- Ties the front arm of a quadcopter to the rear arm on the same side, so that both short roots share a sideways push.
- Datum: craft centre, x right, y to the nose. The right-hand bar is described; the left one is the same bar turned half round.
- It lies flat on the arms' top faces. M3 bolts come up through the arms at (145.7, ±127.3) and (151.3, ±132.9).
- The bolts must be tightened from below with one key, with nothing held on top.
- A 50 N sideways push at a motor becomes up to 100 N along the bar, in tension or compression.
- Propeller blades sweep more than 35 mm above it.
- The motor leads run along the middle of each arm's top face, in a duct 14 mm wide that ends 196 mm from the craft's centre. The bar must clear duct and leads.
- Outdoors, dry. 3,000 a year.

Tension is easy for a bar like this; compression settles its size. Between the inner bolts it is 254.6 mm long. A section 13 x 2.5 mm has 16.9 mm⁴ about its weak axis, so with its ends free to turn it buckles at π² × 71,000 × 16.9 / 254.6² = 183 N. That covers the 100 N. At 2 mm thick it would fail at 94 N.

I rout it from 7075-T6 sheet. The inner edge is straight, and the outer edge flares so that the ends are about 18 mm wide round the bolts. Each end has a long slot between the bolts and the plain middle.

The two bolts at each end stand 8 mm apart, so the joint resists turning as well as pulling. Their holes are 4.2 mm, for knurled M3 nuts pressed into the bar, and one key from below does the rest. The shape is the same front and rear, so one drawing fits both sides.

The model, in build123d:

```python
"""Crossbar. Drawn where it lies on the right side."""

from build123d import *

PRESS_NUT_HOLE = 4.2
BAR_T = 2.5
BAR_BOLTS = ((193, -13), (201, -13))  # along and across the arm
BAR_HALF = [(139.5, 128.7, 1), (155, 144.2, 1.5), (158.3, 141, 1.5), (152.5, 55, 200)]
BAR_SLOT = [(149.3, 84, 0.9), (152, 84, 0.9), (154.8, 127.5, 0.9), (149.3, 121, 0.9)]


def turned(point, angle):
    p = Vector(*point).rotate(Axis.Z, angle)
    return p.X, p.Y


def along(half):
    """A front half and its mirror image, as one list of corners."""
    return half + [(x, -y, r) for x, y, r in reversed(half)]


def outline(corners):
    """A face through corners (x, y, radius)."""
    with BuildSketch() as face:
        with BuildLine():
            FilletPolyline([c[:2] for c in corners], radius=[c[2] for c in corners], close=True)
        make_face()
    return face.sketch


BAR_HOLES = [(x, side * y) for side in (1, -1) for x, y in (turned(bolt, 45) for bolt in BAR_BOLTS)]

with BuildPart() as bar:
    with BuildSketch():
        add(outline(along(BAR_HALF)))
        add(outline(BAR_SLOT), mode=Mode.SUBTRACT)
        add(outline([(x, -y, r) for x, y, r in reversed(BAR_SLOT)]), mode=Mode.SUBTRACT)
        with Locations(*BAR_HOLES):
            Circle(PRESS_NUT_HOLE / 2, mode=Mode.SUBTRACT)
    extrude(amount=BAR_T)

result = bar.part
```
